One small pin is to serve five places in a prosthetic hand, so 250 are needed a year. Four are end joints of fingers. There the fingertip's ball turns on the pin with a 3.2 mm bore, between plastic cheeks with 3.0 mm bores. Measured from the joint's centre, the cheeks run from 5.5 to 8.6 mm in three fingers and from 5.2 to 8.1 mm in the little one. The fifth pin sits in a 3.0 mm bore in the palm and bridges a 4.5 mm gap between two bosses, where a 0.8 mm cord with 50 N turns 135° round it. The pin must stay put in use, must not stand out of a finger, and must come out of it with a punch. It is exposed to sweat and wet hands.

The slimmest joint is 16.2 mm across its cheeks, so the pin is 16 mm long. It ends flush in the little finger and 0.6 mm under the surface in the others.

The cord gives the worst load. Turning 135° at 50 N, it presses with 2 x 50 x sin 67.5° = 92 N. In the middle of a 4.5 mm gap that bends a 3 mm pin to about 40 MPa, which is little for stainless 303. The ground surface is kind to the cord and to the plastic that turns on it.

A knurled band 2.5 mm long at one end holds the pin. It reaches in to 5.5 mm from the centre, so it bites in one cheek and never touches the turning ball. The rest is plain and pushes through easily, and in a finger a punch on the plain end drives the pin out again. Chamfers of 0.3 mm lead it in. Turning from bar suits 250 a year.

The model, in FreeCAD:

```python
"""Short hinge pin. Z runs along it from its plain end, and a finger joint's centre lies at Z = 8."""

import FreeCAD as App
import Part
from FreeCAD import Vector

pin_d = 3
knurl_d = 3.04
knurl_l = 2.5
pin_edge = 0.3
length = 16

# The band at its upper end goes in last. Its knurl stands 0.05 higher than the plain band drawn here
pin = Part.makeCylinder(pin_d / 2, length - knurl_l)
band = Part.makeCylinder(knurl_d / 2, knurl_l, Vector(0, 0, length - knurl_l))
part = pin.fuse(band)
ends = [e for e in part.Edges
        if abs(e.CenterOfMass.z) < 1e-4 or abs(e.CenterOfMass.z - length) < 1e-4]
part = part.makeChamfer(pin_edge, ends)

result = part
Part.show(result)
```
